Staff enter jobs on a driverless truck at a small desk with switches on its front, and this is the desk's shell. x runs back, z up from the floor, y from the centre line.

A steel bearer supports it at z 917, from x 230 to 396, with M5 threads at x 250, y ±285 and x 365, y ±205. A wall stands at x 396, and side covers at y ±322, from z 900 up. Ahead of these, the front cover reaches back to x 235 and has a notch for the desk's front: its lower edge is at z 810, and from z 900 up it is 548 mm wide. In the cover's top it widens to 644 mm between x 165 and 205. On top lie a keyboard, 130 × 384 mm, and a mouse.

The switches sit on a steel plate, 276 × 92 × 2 mm, centred on x 133, z 868, leaning back 32 degrees. From its middle, right and up as the user sees it:
- 22 mm: (−85, 19), (−33, 23), (−31, −23), (48, −23), (91, −23)
- 16 mm: (9, 21), (48, 21), (90, 21), (−86, −25), (9, −25)
- M4 screws: (±124, 0)

One switch is an emergency stop and gets hit hard. 300 a year.

A desk top and a sloping switch panel in one skin, at 300 a year, suit vacuum forming. I use ABS with a 3 mm wall; its flat top at z 920 then lies on the bearer and is held by four M5 screws.

The switch plate needs a flat seat at its own angle, so a scoop is formed into the bowed front. It is 12 mm wider than the plate, and its flanks slope gently, so the sheet can stretch into it and the mould lets go. The switches' holes, 22.5 and 16.5 mm, go through shell and plate together. Their nuts clamp both, and the steel spreads the blow on the stop button.

The sides have 3 degrees of draft. At the top the body is 542 mm wide at the front and widens to 636 behind it, which gives room for keyboard and mouse and stays about 3 mm inside each side cover. Upper edges are rounded by 8 mm. It is open below and behind, where the cables leave.

The part in CadQuery (millimetres):

```python
"""Console deck."""

import math
import cadquery as cq

CLEAR = {3: 3.4, 4: 4.5, 5: 5.5, 6: 6.6, 8: 9, 10: 11, 12: 13.5, 16: 16.5}  # clearance holes
NEAR = (0, -1, 0)


def both_sides(points):
    """Half an outline (u, v) and its mirror image across the u axis, counter-clockwise."""
    return [(u, -v) for u, v in points] + [(u, v) for u, v in reversed(points) if v]


def beside(points, gap):
    """The polyline that runs at a gap to the left of this one."""
    points = [cq.Vector(*p) for p in points]
    ways = [(b - a).normalized() for a, b in zip(points, points[1:])]
    lefts = [cq.Vector(-w.y, w.x) for w in [ways[0], *ways, ways[-1]]]
    return [(p + (a + b) * (gap / (1 + a.dot(b)))).toTuple()[:2] for p, a, b in zip(points, lefts, lefts[1:])]


def grid(us, vs):
    return [(u, v) for u in us for v in vs]


def tan(degrees):
    return math.tan(math.radians(degrees))


def pair(v):
    return -v, v


NOSE_R = 1250
BULKHEAD_X = 396
SEAM = 0.5  # between a plastic cover and what it meets
DECK_WALL, DECK_Z, DECK_DRAFT, DECK_ROUND = 3, (796, 920), 3, 8
DECK_APEX, DECK_HALF, DECK_FLARE = (87, 112), (271, 318), (169, 209)
DECK_SCREWS = grid([250], pair(285)) + grid([365], pair(205))
POD_AT = (133, 868)
POD_LEAN = 32
POD_SIZE = (276, 92)
STOP_AT, START_AT, SELECTORS, KEY_AT = (-85, 19), (-33, 23), grid((-31, 48), [-23]), (91, -23)
BUTTONS, POD_SCREWS = grid((9, 48, 90), [21]) + grid((-86, 9), [-25]), grid(pair(124), [0])
BIG_SWITCHES = [STOP_AT, START_AT, *SELECTORS, KEY_AT]
SWITCH_HOLES = [(22.5, BIG_SWITCHES), (16.5, BUTTONS), (4.5, POD_SCREWS)]  # IEC 60947-5-1 holes of 22 and 16
POD = cq.Plane(origin=(POD_AT[0], 0, POD_AT[1]), xDir=NEAR, normal=(-1, 0, tan(POD_LEAN)))


def deck_form(wall, past=0):
    """The deck as a solid, less the wall: a bowed, sloping front with a scoop for the switch plate, and a flat top."""
    lean = (DECK_APEX[1] - DECK_APEX[0]) / (DECK_Z[1] - DECK_Z[0])
    side = [(0, DECK_HALF[0]), (DECK_FLARE[0], DECK_HALF[0]), (DECK_FLARE[1], DECK_HALF[1]), (BULKHEAD_X - SEAM + past, DECK_HALF[1])]
    plans, scoops = [], []
    for z in (DECK_Z[0] - past, DECK_Z[1] - wall):
        outline = both_sides(beside(side, (DECK_Z[1] - z) * tan(DECK_DRAFT) - wall))
        nose_x = DECK_APEX[0] + (z - DECK_Z[0]) * lean + wall * (math.hypot(1, lean) - 1) + NOSE_R
        plan = (
            cq.Sketch()
            .polygon(outline + outline[:1])
            .push([(nose_x, 0)])
            .circle(NOSE_R - wall, mode="i")
            .reset()
            .vertices()
            .filter(lambda v: abs(v.X - DECK_FLARE[0]) < 10)
            .fillet(16 + wall)
            .reset()
            .vertices()
            .filter(lambda v: 25 < abs(v.X - DECK_FLARE[0]) < 100)
            .fillet(16 - wall)
            .reset()
        )
        plans.append(plan.moved(cq.Location((0, 0, z))))
    for rise in (-wall, 50):  # the scoop's sides slope at 30 degrees
        grow = rise / tan(30) + 2 * wall
        scoop = (
            cq.Sketch()
            .push([(0, 50)])
            .rect(POD_SIZE[0] + 12 + 2 * grow, POD_SIZE[1] + 106 + 2 * grow)
            .reset()
            .vertices()
            .fillet(24 + grow)
            .reset()
        )
        scoops.append(scoop.moved(cq.Location((0, 0, rise))))
    return (
        cq.Workplane("XY")
        .placeSketch(*plans)
        .loft(ruled=True)
        .faces(">Z")
        .edges()
        .filter(lambda e: e.Center().x < BULKHEAD_X - 2)
        .fillet(DECK_ROUND - wall)
        .cut(cq.Workplane(POD).placeSketch(*scoops).loft(ruled=True))
    )


deck = deck_form(0).cut(deck_form(DECK_WALL, 5))
for d, centres in SWITCH_HOLES:
    deck = deck.cut(cq.Workplane(POD).pushPoints(centres).circle(d / 2).extrude(-DECK_WALL - 1))
deck = deck.cut(
    cq.Workplane("XY", origin=(0, 0, DECK_Z[1])).pushPoints(DECK_SCREWS).circle(CLEAR[5] / 2).extrude(-DECK_WALL)
)

result = deck
```
